Background: an unmanned submarine's tapering tail floods, and buoyancy blocks on four lengthwise posts make up for the weight of its drive. This is the foremost and largest of a stack.
- Posts: 40 mm in diameter, at (±230, ±60) mm from the hull's axis. The block slides on from astern.
- Its front face rests against collars on two of the posts. The next block, 448 mm in radius, is bonded to its back.
- The inside of the hull is at radius 560 mm at the front face, 542 mm at 80 mm aft and 512 mm at 200 mm aft.
- Power and signal leads run along the axis, up to 63 mm from it, with plugs 40 mm across.
- It should displace at least 125 litres and survive 300 m.
- Yearly need: two.

A plain disc uses the round space well and can be routed from a 200 mm block of closed-cell foam, half from each side. The foam must be a subsea grade rated for at least 300 m: the sea presses on it there with 3 MPa, which crushes common closed-cell foam. Its edge is straight. Following the hull's taper would gain some volume, but would need a sloping cut and a fixed way round.

The narrow end sets the radius: the hull is at 512 mm there, so 492 mm leaves 20 mm for the skin to slide over and for water to drain. The four post holes are 41 mm, 0.5 mm clear all round, so the posts carry the block's lift without binding. A 190 mm hole in the middle passes the leads and lets their plugs through.

What remains is about 145 litres. The block has no fixings of its own; collars and the bond to the next block hold it lengthwise.

The model, in OpenSCAD:

```openscad
// First tail foam.

$fn = 360;

TAIL_POSTS = [[230, 60], [-230, 60], [230, -60], [-230, -60]];
POST_D = 40;
FOAM_T = 200;
TAIL_FOAM_R = 492;
FOAM_CORE = 190;

linear_extrude(height = FOAM_T)
    difference() {
        circle(r = TAIL_FOAM_R);
        circle(d = FOAM_CORE);
        for (p = TAIL_POSTS)
            translate(p)
                circle(r = POST_D / 2 + 0.5);
    }
```
